Four upright posts end at the top of the breaker's frame, and each needs closing against rain and dirt. A post is a square steel tube, 100 mm outside with 5 mm walls and 8 mm outside corners. It is sawn off square 2,085 mm above ground and is open at its foot.

A sheet trough lies across one of the posts, with its underside at 2,090 mm, so nothing may stand higher than that. The closure carries no other load.

The welded frame is dipped in molten zinc with this part already in place. Air must be able to leave the top of the tube as the zinc rises inside. Yearly need: 1,200.

A flat plate does this job. It is laser-cut from 5 mm S235, which fills the height between the tube's end and the trough exactly. Its outline repeats the tube's, 100 x 100 mm with 8 mm corners, so nothing overhangs the post's faces where other members are welded on.

The only features are four 12 mm holes, one toward each corner, 35 mm from the middle both ways; they clear the tube's walls by 4 mm. Without them, air would be trapped under the cap in the zinc bath, and the top of the tube would stay bare inside. For a tube of this size galvanisers ask for one hole of about 25 mm or four of 12 mm. A single 12 mm hole would give only a quarter of the four holes' area, and a frame dipped at a slant would keep air in the corner above a middle hole of either size. The little rain that enters later leaves by the open foot.

The cap is welded to the post and galvanised with the frame.

The model, in OpenSCAD:

```openscad
// Post cap.

$fn = 96;

POST = 100;
POST_R = 8;
POST_CAP_T = 5;
VENT_D = 12;
VENT_AT = 35;  // from the middle, both ways
eps = 0.01;

module rectangle(width, height, radius) {
    offset(r = radius)
        square([width - 2 * radius, height - 2 * radius], center = true);
}

difference() {
    linear_extrude(POST_CAP_T)
        rectangle(POST, POST, POST_R);

    // vents for the zinc bath, one toward each corner
    for (x = [-VENT_AT, VENT_AT], y = [-VENT_AT, VENT_AT])
        translate([x, y, -eps])
            cylinder(d = VENT_D, h = POST_CAP_T + 2 * eps);
}
```
